- Datum: the end of the front housing's spigot, measured toward the cable. Angles run anticlockwise from the top, seen from the cable.
- A quarter turn of the grip closes this plug. The part stands still with the front housing and lets two sprung jaws down onto the cable.
- Spigot: notches 2.2 mm deep and 17 degrees wide, centred at 117.5 and 332.5 degrees, radii 22.6 to 24.6. Opening takes an estimated 3.5 Nm.
- Grip: 54 mm bore, end stops at 0 and 2.2 mm.
- Latch: sits in the grip. At assembly, with grip and part placed as in the closed plug, its stem and 5.5 mm seal go in past the flange at 0 degrees, centred 27.6 mm from the axis.
- Jaw cage: 37 mm bore from 52 to 61.3 mm, a full ring up to 54.8 mm and then only cut through the cheeks.
- Jaw paddles: at 59 mm, held 18 mm from the axis at 90 and 270 degrees. Each presses inward with 680 N mm / 7.6 mm = 89 N. They stay up for the first 30 degrees clockwise. The open position must hold itself.
- Room: outside live terminals (radius 22.2 at 17 mm), inside the grip (24.3 there, 20.5 at 52). A 17 mm cable passes through.
- 200,000 a year.

Between terminals and grip there are only 2.1 mm, so the sleeve is a thin cone with a wall of about 1.4 mm. It turns on a 1.8 mm flange at the front and a 36.6 mm journal at the back.

Two 15 degree dogs enter the spigot. They are unequally spaced, so they fit one way only. Opening puts 3500 / (2 × 23.7) = 74 N on each. Chamfers lead them in.

Two cranks reach 6 mm past the journal and carry the paddles at 18.2 mm radius. Each runs on 30 degrees the way the paddle leaves, which gives the dwell. A flat 0.2 mm deep where the paddle starts holds the open position. The 89 N acts 4.4 mm out on a section of about 14 × 2.5 mm: 27 MPa.

The paddles' opposed pushes would squeeze the 1.9 mm journal oval, so an inner rib stiffens it, leaving a 23 mm hole.

It is injection moulded in PA6-GF30 for stiffness, flame-retardant because it surrounds live terminals. A plain two-plate mould suffices.

The part in build123d (millimetres):

```python
"""Drive sleeve. Dogged to the front housing, it stands still while the grip turns.
x runs toward the cable and is 47.2 at the end of the spigot; z points to the top."""

from math import radians, tan
from build123d import *

CUT, DRAFT, PLAY = Mode.SUBTRACT, 0.6, 0.2
REAR = (1, 0, 0)
SPIGOT_X = 47.2
LUG_R = 27
LUG_X = 45
TURN = 90
DOGS = (110, 325)
DOG_ARC = 15
ROOM = [(49.4, 24.5, 12.1, 22.9, 23.5, 12.9, 25.7, 23.1, 11), (56, 24.4, 12, 22.8, 23.3, 12.9, 25.2, 22.7, 10.8),
        (103, 23.8, 11.9, 22.2, 22, 13, 20.1, 18.2, 8.6), (116, 23.2, 11.7, 22, 21.6, 12.8, 19.7, 18, 8.4),
        (127, 21.9, 10.5, 20.6, 20.6, 12, 19, 17.6, 7.8), (137, 19.7, 9.6, 18.4, 18.8, 10.3, 18, 16.9, 7),
        (145.5, 16.2, 8.5, 15, 16, 8.4, 16.5, 15.8, 6)]  # sections of the grip's inside, each led by its x; only the first x, the grip's rear stop, is used here
STEM_Z = 27.6
GLAND_D = 5.8
SLEEVE_X, CONE_X, JOURNAL_X, SLEEVE_END, JOURNAL_R, SLEEVE_BORE_R, RIB_R = SPIGOT_X + PLAY, 64, 99, 102, 18.3, 16.4, 11.5
CRANK_IN, CRANK_OUT, CRANK_END, DWELL, CRANK_FLAT = 15.5, 18.2, 108, 30, 0.2


def across(x):
    return Plane.YZ.offset(x)


def lengthwise(y):
    return Plane.XZ.offset(-y)


def turned(profile, start=0, arc=360, mode=Mode.ADD, blend=0):
    """Revolves (x, radius) corners about the plug's axis."""
    with BuildSketch(Plane.XZ.rotated((start, 0, 0))) as section:
        Polygon(*profile, align=None)
        if blend:
            fillet(section.vertices(), blend)
    revolve(section.sketch, Axis.X, arc, mode=mode)


def band(x0, x1, r0, r1, start=0, arc=360, mode=Mode.ADD):
    turned([(x0, r0), (x1, r0), (x1, r1), (x0, r1)], start, arc, mode)


def rod(x0, x1, d, y=0, z=0, taper=0, mode=Mode.ADD):
    with BuildSketch(lengthwise(y)) as section, Locations((0, z)):
        Polygon((x0, 0), (x1, 0), (x1, d / 2 - (x1 - x0) * tan(radians(taper))), (x0, d / 2), align=None)
    revolve(section.sketch, Axis((0, y, z), REAR), mode=mode)


flange_x, ring_x, rib_end = ROOM[0][0] - PLAY, JOURNAL_X - 3.6, JOURNAL_X - 1.2
at = lambda r, angle: Vector(0, r).rotate(Axis.Z, angle)
with BuildPart() as crank:  # holds a jaw's paddle up for the first third of the closing turn; its flat is the open sleeve's detent
    with BuildSketch(across(CRANK_END)) as section:
        with BuildLine():
            back = RadiusArc(at(CRANK_OUT, 14), at(CRANK_OUT, -DWELL), CRANK_OUT)
            belly = RadiusArc(at(CRANK_IN, 14), at(CRANK_IN, -DWELL - 8), CRANK_IN)
            Line(back @ 0, belly @ 0)
            Line(back @ 1, belly @ 1)
        make_face()
        fillet(section.vertices().sort_by(Axis.X)[-2:], 0.5)
        split(bisect_by=Plane.XZ.offset(CRANK_FLAT - CRANK_OUT))
    extrude(amount=ring_x + 0.5 - CRANK_END, taper=-DRAFT)
with BuildPart() as part:
    turned([(SLEEVE_X, 22.8), (SLEEVE_X, LUG_R - PLAY), (flange_x, LUG_R - PLAY), (flange_x, 24.2), (CONE_X, 24), (JOURNAL_X, 20.2), (JOURNAL_X, JOURNAL_R + 0.05),
            (SLEEVE_END, JOURNAL_R), (SLEEVE_END, SLEEVE_BORE_R), (rib_end, SLEEVE_BORE_R - 0.05),
            (rib_end, RIB_R), (ring_x + 0.4, RIB_R + 0.1), (ring_x, 18.5), (ring_x - 1, 19.3), (CONE_X, 22.65)])  # an inner rib keeps the end round under the cranks
    for start in DOGS:
        band(LUG_X + PLAY, SLEEVE_X, 22.9, LUG_R - 0.3, start, DOG_ARC)
    chamfer(part.edges().filter_by(GeomType.LINE).group_by(Axis.X)[0], 0.8)  # leads the dogs into the spigot's notches
    rod(SLEEVE_X, flange_x, GLAND_D + 2 * PLAY, z=STEM_Z, mode=CUT)  # passes the latch's stem
    for angle in (TURN, TURN + 180):
        add(crank, rotation=(angle, 0, 0))

result = part.part
```
